This tube links an air piston to the shaft of a process valve. All heights are from its foot, which stands on the shaft's lid.

- The shaft's hollow stem runs up inside: 20.9 mm across to height 12, then 20. A nut on its M20x1.5 thread clamps the tube at height 274 with 40 N m.
- The piston's hub rests at 151. It has an M30x1.5 thread up to 172, and a 28.1 mm centring bore from 177 to 188.
- A spring cup with a 35 mm hole must be held down by nothing but its springs and caught by the tube: the underside of its top lies at 91, and the load is 2040 N. It slides 45 mm up along the tube.
- The actuator's floor, at 41, must stop the tube after 45 mm of downward travel.
- Guides and rubber seals for 28 mm bear at 11 to 39 and at 194 to 217. The tube also rises 6 mm.

Its lower end comes out into a wet space. We need 1,800 a year.

Seals run on this tube and its foot gets wet, so it is turned from hollow bar in 304 and polished on its 28 mm running faces.

A collar 41 mm across and 5 thick does two jobs. Its top at 91 catches the spring cup, with 2040 N on about 250 mm², or 8 N/mm². Its underside at 86 lands on the floor after 45 mm and ends the stroke. Flats of 36 mm on it hold the tube while the piston is screwed on.

Above the collar the tube is 34 mm across up to 151. That guides the cup's 35 mm hole, and leaves a shoulder for the piston's hub at the foot of the M30x1.5 thread.

The bore is 21 mm for the lower 143 mm, and so centres on the stem's 20.9 mm seat. From there up it is 20.2.

The nut clamps with about 40 / (0.2 × 0.02) = 10,000 N. The foot's bearing face, some 160 mm², sees about 60 N/mm², which 304 carries easily.

The model, in build123d:

```python
"""Piston tube."""

from math import radians, tan
from build123d import *

STROKE = 45
RUN = 0.2
EDGE, LEAD = 0.5, 1.5  # broken edge, lead-in
BROKEN = -EDGE  # the chamfered corner of a half section
FINE_PITCH = 1.5
DRILL_POINT = 140
LID_BOSS_Z = 372
STEM_D = 20
STEM_SEAT_D = 21
BASE_TOP_Z = 413
PISTON_TUBE_D, PISTON_TUBE_STEP_Z, PISTON_TUBE_TOP_Z = 28, 515, 646
CAGE_COLLAR_D, CAGE_COLLAR_T, CAGE_FLATS, CAGE_SLEEVE_D, PISTON_THREAD_D = 41, 5, 36, 34, 30
CAGE_COLLAR_Z = BASE_TOP_Z + STROKE  # the collar lands on the actuator's floor and ends the stroke
PISTON_HUB_Z = 523
PISTON_Z = 534.5
PISTON_T = 9


def outline(points, datum=0, plane=Plane.XZ):
    """A half section through (radius, height), with the height datum at its origin. A third size rounds that corner or, if negative, chamfers it."""
    with BuildSketch(plane) as sketch:
        with BuildLine():
            Polyline([(p[0], p[1] - datum) for p in points], close=True)
        make_face()
        for r, z, size in (p for p in points if len(p) == 3):
            corner = sketch.vertices().sort_by_distance((r, z - datum, 0))[0]
            if size > 0:
                fillet(corner, size)
            else:
                chamfer(corner, -size)
    return sketch.sketch


def band(bore, outside, z, height):
    """The half section of a plain ring or groove."""
    return outline([(bore / 2, z), (outside / 2, z), (outside / 2, z + height), (bore / 2, z + height)])


def relief(d, pitch, z):
    """The half section of the groove that an outside thread ends in, from z upward (DIN 76 B)."""
    return band(d - 1.5 * pitch, d + 1, z, 2 * pitch)


def flats(across, z, height):
    """What two spanner flats take away, on the sides of +y and -y."""
    with BuildPart() as part:
        with BuildSketch(Plane.XY.offset(z)):
            Rectangle(across, 1.3 * across)
            Rectangle(across, across, mode=Mode.SUBTRACT)
        extrude(amount=height)
    return part.part


# Its foot centres on the stem's seat; the stem is clear of the bore where the two holes meet
datum, outer, seat, bore, top = LID_BOSS_Z, PISTON_TUBE_D / 2, STEM_SEAT_D / 2, (STEM_D + RUN) / 2, PISTON_TUBE_TOP_Z
collar, collar_top, sleeve, thread, thread_top = CAGE_COLLAR_D / 2, CAGE_COLLAR_Z + CAGE_COLLAR_T, CAGE_SLEEVE_D / 2, PISTON_THREAD_D / 2, PISTON_Z + PISTON_T
with BuildPart() as part:
    revolve(outline([
        (seat, datum, -0.8), (outer - EDGE, datum), (outer, datum + LEAD), (outer, CAGE_COLLAR_Z), (collar, CAGE_COLLAR_Z, BROKEN),
        (collar, collar_top, BROKEN), (sleeve, collar_top), (sleeve, PISTON_HUB_Z, -RUN), (thread, PISTON_HUB_Z),
        (thread, thread_top - 1), (outer, thread_top), (outer, top - LEAD), (outer - EDGE, top), (bore, top, -0.8),
        (bore, PISTON_TUBE_STEP_Z + (seat - bore) / tan(radians(DRILL_POINT / 2))), (seat, PISTON_TUBE_STEP_Z)], datum))
    revolve(relief(PISTON_THREAD_D, FINE_PITCH, PISTON_HUB_Z - datum), mode=Mode.SUBTRACT)
    add(flats(CAGE_FLATS, CAGE_COLLAR_Z - datum, CAGE_COLLAR_T), mode=Mode.SUBTRACT)

result = part.part
```
